- A loose extension that a mechanic drops under a jack's lifting pad to raise it by 76.2 mm.
- Below: it stands in a socket 38.5 mm in bore and 32 mm deep, with a rim 48 mm across.
- Above: it takes a pad or another extension, with a peg 38.1 mm in diameter and 30 mm long under a 46 mm shoulder.
- Load: 22.5 kN straight down. The load must rest on the rims, not on the ends of the pegs.
- Fitted and removed by hand, often with gloves on; knocked about, wet and oily.
- 3,000 a year.

Both interfaces are round and on one axis, so the whole part is turned from C45 bar in one piece and blackened; there is no weld to fail when it is dropped.

The body is 46 mm across and 76.2 mm high between its bearing faces. Below it is a peg of 38.1 by 30 mm, and in its top a bore of 38.5 by 32 mm. The bore is 2 mm deeper than the peg is long, so the shoulder always seats on the rim.

After its chamfers that rim has about 338 mm² of contact, so 22.5 kN presses on it with 67 MPa. Between bore and peg 44 mm of solid steel remains. A 1.5 mm chamfer on the peg helps it find its socket, and 0.6 mm chamfers take the sharp edges off. It weighs about 1 kg.

CAD program (FreeCAD, mm):

```python
"""Tall adapter."""

import FreeCAD as App
import Part
from FreeCAD import Vector

PEG_D, PEG_L, PEG_BORE, PEG_DEPTH = 38.1, 30, 38.5, 32  # 1 1/2 inch lift adapter peg
ADAPTER_D = 46
TALL = 76.2


def circles_at(shape, z):
    return [
        e for e in shape.Edges
        if isinstance(e.Curve, Part.Circle) and abs(e.Curve.Center.z - z) < 1e-6
    ]


body = Part.makeCylinder(ADAPTER_D / 2, TALL)
bore = Part.makeCylinder(PEG_BORE / 2, PEG_DEPTH, Vector(0, 0, TALL), Vector(0, 0, -1))
body = body.cut(bore)
body = body.makeChamfer(0.6, circles_at(body, 0) + circles_at(body, TALL))

peg = Part.makeCylinder(PEG_D / 2, PEG_L, Vector(0, 0, -PEG_L))
peg = peg.makeChamfer(1.5, circles_at(peg, -PEG_L))

result = body.fuse(peg).removeSplitter()
Part.show(result)
```
